A hollow plastic roll hoop, which is trim only, stands behind the driver's head on a plastic car body. It needs an inner mount that is fixed to the body first; the hoop is then lowered over it.

Heights are from the body's flat top, the rest from the middle of the hoop's inside:
- The body has two M6 threaded inserts at ±40 mm across. Their heads stand 1 mm proud.
- The hoop's flanks are 8 mm thick, 128 mm from the middle at the foot on the outside, and lean inward by 21°.
- Inside, the hoop is 104 mm deep fore and aft.
- Four M6 screws go in square to the flanks from outside, 103 mm up and 30 mm fore and aft of the middle. A plate close behind the hoop leaves little room to hold a nut inside.
- Hoop and headrest weigh about 1 kg and are shaken at 4 m/s².
- Three a year.

The mount must match two leaning flanks and leave its own base screws within reach. One strip of 4 mm 5052 aluminium, bent to a U, does both, and this alloy bends well.

The sides lean inward by the same 21° as the flanks and lie flat against them from inside. The hoop can therefore be lowered over the bracket and seats itself. The strip is 96 mm wide, which leaves 4 mm at each end of the 104 mm space.

The base rests on the heads of the two inserts and has 6.6 mm holes over them. The U stays open at the top, so a key reaches these screws before the hoop goes on. Each side has two 8.7 mm holes for pressed-in M6 nuts, since the hoop hides them once it is in place. The sides end 118 mm up, about 20 mm beyond the centres of these holes.

CAD program (build123d, mm):

```python
"""Hoop bracket.

Z is the height over the floor, with the body's flat top at 1890; +Y points forward, with the middle of the hoop's inside at -1088.
"""

import math
from build123d import *

CLEAR = {3: 3.4, 4: 4.5, 5: 5.5, 6: 6.6, 8: 9, 10: 11, 12: 13.5}  # clearance holes
CLINCH = {4: (5.4, 7.9, 2), 6: (8.7, 11, 4)}  # self-clinching nuts: hole, body, height
SIDES = (1, -1)
SHOULDER_Z = 1890
RIVET_HEAD = 1
HOOP_HALF = 128
HOOP_SLOPE = 21
HOOP_REAR = -1140
HOOP_FRONT = -1028
HOOP_WALL = 8
HOOP_SCREW_Z, HOOP_SCREW_Y, HOOP_BOLT_X, HOOP_BRACKET_T = 1993, (-1118, -1058), 40, 4
CAMERA_AT = (203, -1066)


def both(points):
    """The points and their mirror images across X, in order round an outline."""
    return [*points, *((-x, y) for x, y in reversed(points))]


HOOP_Y = (HOOP_REAR + HOOP_FRONT - HOOP_WALL) / 2
HOOP_BRACKET_Z = SHOULDER_Z + RIVET_HEAD + HOOP_BRACKET_T / 2
HOOP_BRACKET_PATH = both([(HOOP_HALF - (z - SHOULDER_Z) * math.tan(math.radians(HOOP_SLOPE)) - (HOOP_WALL + HOOP_BRACKET_T / 2) / math.cos(math.radians(HOOP_SLOPE)), z)
                          for z in (HOOP_SCREW_Z + 15, HOOP_BRACKET_Z)])
SHOULDER_NUTS = [*both([(HOOP_BOLT_X, HOOP_Y)]), CAMERA_AT]


def bend_radius(thickness):
    return 1.5 * thickness


def bent_edge(plane, path, thickness, radius=None):
    """The edge of a sheet that is bent along a centre line."""
    with BuildSketch(plane) as edge:
        with BuildLine():
            FilletPolyline(*path, radius=radius or bend_radius(thickness) + thickness / 2)
        trace(line_width=thickness)
    return edge.sketch


def hoop_screws():
    slope = math.radians(HOOP_SLOPE)
    x = HOOP_HALF - (HOOP_SCREW_Z - SHOULDER_Z) * math.tan(slope)
    return [Plane((side * x, y, HOOP_SCREW_Z), z_dir=(side * math.cos(slope), 0, math.sin(slope))) for side in SIDES for y in HOOP_SCREW_Y]


with BuildPart() as bracket:
    extrude(bent_edge(Plane.XZ.offset(-HOOP_Y), HOOP_BRACKET_PATH, HOOP_BRACKET_T), (HOOP_FRONT - HOOP_REAR) / 2 - HOOP_WALL, both=True)
    with Locations(*hoop_screws()):
        Hole(CLINCH[6][0] / 2, HOOP_WALL + HOOP_BRACKET_T + 1)
    with Locations(*[(x, y, HOOP_BRACKET_Z) for x, y in SHOULDER_NUTS[:2]]):
        Hole(CLEAR[6] / 2, HOOP_BRACKET_T)

result = bracket.part
```
